A walking robot's thigh ends in a fork round each hip and knee joint, and this is the fork's removable inner side, which holds the fixed ring of the joint's gear against 150 N m. Taking the joint axis and the plane where the part meets the thigh as datum, the ring is 85 mm across, has twelve clearance holes on 75 mm with M4 threads behind them, and stands 1.5 mm past that plane; a 10 × 19 × 5 mm bearing for the gear's input shaft starts 2.5 mm past it, and a 60 mm cap closes the outside. The thigh's end block is 80 mm deep and offers, 58 mm from the axis, three M5 threads at 0 and ±28 mm and two 6 mm dowel holes at ±14 mm. Four are needed a year.

Everything here sits on parallel faces, so 9 mm of 7075 plate, milled from both sides, is enough. The outline is a 46 mm radius round the joint that runs out to the thigh's 80 mm depth, 68 mm from the axis.

The gear ring is let in 1.5 mm, which centres it. Twelve M4 screws pass through from outside with their heads sunk 4.2 mm, and 3.3 mm of plate remains under each head. The bearing seat is exactly 5 mm long, between a relief behind the ring and a 1.5 mm recess for the cap.

The gear's torque leaves through the two dowels. They stand 28 mm apart, so without any help from screw friction each carries 150 / 0.028 = 5.4 kN. On a 6 mm pin that is 190 MPa in shear, close to what an unhardened dowel bears, so the M5 screws have to take a share by friction. The dowel holes are blind, so the pins cannot work outward. The M5 screws are countersunk. A shallow flute crosses the outer face.

CAD program (build123d, mm):

```python
"""Fork cheek. The inner cheek of the thigh's fork; it reaches along +y.

The joint axis is z, and z = 0 is the middle of the joint: the face that meets the thigh lies at z = -29, and the outer face at z = -38 looks to -z.
"""

import math
from build123d import *

TIGHT = 0.01  # k5 and N7 on the seats of pressed bearing rings
CLEARANCE = {3: 3.4, 4: 4.5, 5: 5.5, 6: 6.6}
COUNTERBORE = {3: 6, 4: 7.6, 5: 9.5, 6: 11}
SUNK_HEAD = 2.24  # ISO 10642: head over thread diameter
GEAR_25 = dict(od=85, width=10, pcd=75, count=12, screw=4, pitch_d=63.5, cup=21.8, boss=40, boss_t=5.3, bore=20, boss_pcd=30, boss_count=8, boss_screw=6, hub=25.1, hub_h=5.2, shaft=11, ratio=100, key=(4, 10, 1.5))
BARREL_R, BARREL_HALF = 46, 28
FORK_HALF = BARREL_HALF + 1
CHEEK_T, CHEEK_LENGTH, CAP_D = 9, 68, 60
CHEEK_Z = -FORK_HALF - CHEEK_T
CAP_SEAT = 1.5
SPLINE_Z = -20.5  # cup-side face of the circular spline
SHAFT_BEARING = (10, 19, 5)
CHEEK_FLUTE = (60, 8, 1, 47)  # length, width, depth, from the axis
THIGH_DEPTH = 80
FORK_SCREWS = [(x, 58) for x in (-28, 0, 28)]
FORK_PINS, FORK_PIN = [(x, 58) for x in (-14, 14)], (6, 6, 8)  # place the cheek on the thigh and take the gear's torque; diameter, length in the cheek and in the thigh
CUT = Mode.SUBTRACT
HANG = (Align.CENTER, Align.CENTER, Align.MAX)
WAYS = {"+x": (1, 0, 0), "-x": (-1, 0, 0), "+y": (0, 1, 0), "-y": (0, -1, 0), "+z": (0, 0, 1), "-z": (0, 0, -1)}
HERE = Location()


def polar(r, angle):
    return r * math.cos(math.radians(angle)), r * math.sin(math.radians(angle))


def circle_of(pcd, count, start=0):
    return [polar(pcd / 2, start + 360 * k / count) for k in range(count)]


def on(way, level, spots, at=HERE):
    """Places on the face at that level which looks that way. Spots are (y, z) on x faces, (x, z) on y faces and (x, y) on z faces."""
    points = [{"x": (level, u, v), "y": (u, level, v), "z": (u, v, level)}[way[1]] for u, v in spots]
    return [at * Plane(origin=point, z_dir=WAYS[way]).location for point in points]


CENTRE = [(0, 0)]


def tangents(circles):
    """For circles (u, v, r) listed anticlockwise: the angle of the normal of the straight that leaves each. One with a negative r presses in from outside."""
    pairs = zip(circles, circles[1:] + circles[:1])
    return [math.degrees(math.atan2(b[1] - a[1], b[0] - a[0]) - math.acos((a[2] - b[2]) / math.dist(a[:2], b[:2]))) for a, b in pairs]


def sweep_on(circle, first, last):
    return (last - first) % 360 - 360 * (circle[2] < 0)


def wrap(circles, grow=0):
    """The outline of a band stretched round circles (u, v, r), listed in either sense."""
    area = sum(a[0] * b[1] - a[1] * b[0] for a, b in zip(circles, circles[1:] + circles[:1]))
    circles = [(u, v, r + grow) for u, v, r in (circles if area >= 0 else circles[::-1])]
    normals = tangents(circles)
    rim = lambda c, angle: (c[0] + polar(c[2], angle)[0], c[1] + polar(c[2], angle)[1])
    with BuildSketch() as sketch:
        with BuildLine():
            for k, circle in enumerate(circles):
                first, last = normals[k - 1], normals[k]
                ThreePointArc(rim(circle, first), rim(circle, first + sweep_on(circle, first, last) / 2), rim(circle, last))
                Line(rim(circle, last), rim(circles[(k + 1) % len(circles)], last))
        make_face()
    return sketch.sketch


def slab(sketch, axis, start, end, mode=Mode.ADD, at=HERE):
    """Extrudes a sketch along an axis, from start to end."""
    plane = {"x": Plane.YZ.offset(start), "y": Plane.XZ.offset(-start), "z": Plane.XY.offset(start)}[axis]
    extrude(at * plane.location * sketch, amount=end - start, dir=direction(at, "+" + axis), mode=mode)


def direction(frame, way):
    return (frame * Pos(WAYS.get(way, way))).position - frame.position


def holes(places, d, depth, lead=0):
    with Locations(*places):
        Cylinder(d / 2, depth, align=HANG, mode=CUT)
        if lead:
            Cone(d / 2, d / 2 + lead, lead, align=HANG, mode=CUT)


def screw_holes(places, m, depth, counterbore=0, countersink=False):
    holes(places, CLEARANCE[m], depth, lead=(SUNK_HEAD * m - CLEARANCE[m]) / 2 if countersink else 0)
    if counterbore:
        holes(places, COUNTERBORE[m], counterbore)


CHEEK_SEAT_Z = SPLINE_Z - GEAR_25["width"]
CHEEK_COUNTERBORE = 4.2

corner = THIGH_DEPTH / 2 - 3
with BuildPart() as cheek:
    slab(wrap([(0, 0, BARREL_R), (corner, CHEEK_LENGTH - 3, 3), (-corner, CHEEK_LENGTH - 3, 3)]), "z", CHEEK_Z, -FORK_HALF)
    holes(on("+z", -FORK_HALF, CENTRE), GEAR_25["od"], -FORK_HALF - CHEEK_SEAT_Z, 0.3)
    holes(on("+z", CHEEK_SEAT_Z, CENTRE), 66, 1)
    holes(on("+z", CHEEK_SEAT_Z - 1, CENTRE), SHAFT_BEARING[1] - TIGHT, CHEEK_T, 0.3)
    holes(on("-z", CHEEK_Z, CENTRE), CAP_D, CAP_SEAT)
    with BuildSketch(Plane.XY.offset(CHEEK_Z)):
        with Locations((0, CHEEK_FLUTE[3])):
            SlotOverall(*CHEEK_FLUTE[:2])
    extrude(amount=CHEEK_FLUTE[2], mode=CUT)
    screw_holes(on("-z", CHEEK_Z, circle_of(GEAR_25["pcd"], GEAR_25["count"])), 4, CHEEK_T, CHEEK_COUNTERBORE)
    screw_holes(on("-z", CHEEK_Z, FORK_SCREWS), 5, CHEEK_T, countersink=True)
    holes(on("+z", -FORK_HALF, FORK_PINS), FORK_PIN[0], FORK_PIN[1] + 0.5)

result = cheek.part
```
